Beside a laser welding head, a thin steel tube guides the filler wire to the weld. This part holds the tube on a small adjusting slide. Datum: the point on the slide's top plane below the middle of the clamped length.

- Slide: top 24 mm square, centred at y = −30 mm, with two M4 threads at y = −23 and −37 mm.
- Guide tube: 6 mm across, 100 mm long, leaning 26° from upright toward −x, at y = 0.
- The tube must slide lengthwise for setting, then stay put.
- The wire carries a potential: tube and slide must stay insulated from each other.
- The weld is about 90 mm away: heat, spatter, light.
- The only load is the friction of the wire and the pull of its liner.
- 300 pieces a year.

Insulation rules out metal, and the weld's heat rules out plastics that soften. Phenolic laminate does neither and can be drilled and tapped, so the steady is a plain block sawn from flat bar.

It measures 25 x 56 x 14 mm, about as wide as the slide and long enough to reach from its screws to the tube. Two 4.5 mm holes take the M4 screws. The nearer one's head is 16 mm from the tube.

The tube's hole leans 26°. A reamer would wander on a slanting surface, so a 9 mm spot face is cut first, square to the hole. About 13 mm of reamed length remain, over twice the tube's diameter, with 0.02 mm of play for sliding.

An M4 thread from the end face meets the hole. Its set screw locks the tube and touches nothing else but laminate.

The model, in OpenSCAD:

```openscad
// Guide steady.

$fn = 96;
eps = 0.01;

CLEAR_M4 = 4.5;

GUIDE_TILT = 26;
GUIDE_D = 6;
STAGE_ASIDE = -30;
STEADY_W = 25;
STEADY_T = 14;
STEADY_Y = [-44, 12];
STAGE_HOLES_Y = [-7, 7];
STEADY_BORE_D = GUIDE_D + 0.02;
STEADY_BORE_L = 21;
STEADY_SINK = [9, 5];  // a counterbore's diameter and depth
STEADY_SET_D = 4;

module steady_bolts() {
    for (y = STAGE_HOLES_Y)
        translate([0, STAGE_ASIDE + y, -eps])
            cylinder(d = CLEAR_M4, h = STEADY_T + 2 * eps);
}

module steady_bore() {
    translate([0, 0, STEADY_T / 2])
        rotate([0, -GUIDE_TILT, 0]) {
            cylinder(d = STEADY_BORE_D, h = STEADY_BORE_L, center = true);
            translate([0, 0, STEADY_BORE_L / 2 - STEADY_SINK[1]])
                cylinder(d = STEADY_SINK[0], h = STEADY_SINK[1]);
        }
}

// from the end face into the bore
module steady_set_hole() {
    translate([0, 1, STEADY_T / 2])
        rotate([-90, 0, 0])
            cylinder(d = STEADY_SET_D, h = STEADY_Y[1] - 1 + eps);
}

module guide_steady() {
    difference() {
        translate([-STEADY_W / 2, STEADY_Y[0], 0])
            cube([STEADY_W, STEADY_Y[1] - STEADY_Y[0], STEADY_T]);
        steady_bolts();
        steady_bore();
        steady_set_hole();
    }
}

guide_steady();
```
